Job: close the gas box on the right side of a laboratory machine, so that valves and regulators are covered but can be reached in a minute without undoing a pipe.

The box is open at its outer side, top and bottom. With x from the cabinet's left side, y backward and z from the bench: the cabinet wall is at x 520. The box has end walls with outer faces at y 10 and 310; they reach x 602.3 and run from z 37.7 to 274.3, with 1.5 mm corner radii. Lips along the wall have outer faces at z 37.5 and 274.5, each with M3 threads at x 532, y 60 and 260. The fittings inside reach x 585. Bottles hang above, down to z 290.

It carries no load but knocks and an occasional solvent drip. Quantity: 60 a year.

The box already has end walls, so the lid needs only three sides. A U of 1.5 mm DC01 steel, with two bends and no welds, wraps round them; it is laser-cut and powder-coated.

It is 300 mm long, flush with both end walls, and 240 high outside. The 237 mm inside rests on the two lips and clears the end walls by 0.2 mm above and below. The outer face is at x 604, so its inside also clears their edges by 0.2 mm. The free edges stop 0.5 mm short of the cabinet wall and don't scrape its paint.

Four 3.4 mm holes, two above and two below, meet the threads in the lips. Nothing is mounted on the lid, so it pulls straight off sideways once four screws are out. Its top at z 276 leaves 14 mm under the bottles.

The model, in FreeCAD:

```python
"""Gas lid."""

import FreeCAD as App
import Part
from FreeCAD import Vector

BACK = Vector(0, 1, 0)
UP = Vector(0, 0, 1)
WIDTH = 520
SKIN = 1.5
GAS_W = 84
GAS_Y = (10, 310)
GAS_Z = (36, 276)
GAS_LID_SCREWS_Y = (60, 260)


def block(x0, x1, y0, y1, z0, z1, radius):
    """A box with its two edges along y at x1 rounded."""
    box = Part.makeBox(x1 - x0, y1 - y0, z1 - z0, Vector(x0, y0, z0))
    edges = [
        e for e in box.Edges
        if abs(e.CenterOfMass.x - x1) < 1e-6 and abs(e.tangentAt(e.FirstParameter).dot(BACK)) > 0.99
    ]
    return box.makeFillet(radius, edges)


GAS_OUT, GAS_LIP = WIDTH + GAS_W, WIDTH + 12

(y0, y1), (z0, z1) = GAS_Y, GAS_Z
outside = block(WIDTH + 0.5, GAS_OUT, y0, y1, z0, z1, 2 * SKIN)
inside = block(WIDTH - 1, GAS_OUT - SKIN, y0 - 1, y1 + 1, z0 + SKIN, z1 - SKIN, SKIN)
lid = outside.cut(inside)

# each screw line runs through both lips
for y in GAS_LID_SCREWS_Y:
    lid = lid.cut(Part.makeCylinder(3.4 / 2, z1 - z0 + 2, Vector(GAS_LIP, y, z0 - 1), UP))

result = lid
Part.show(result)
```
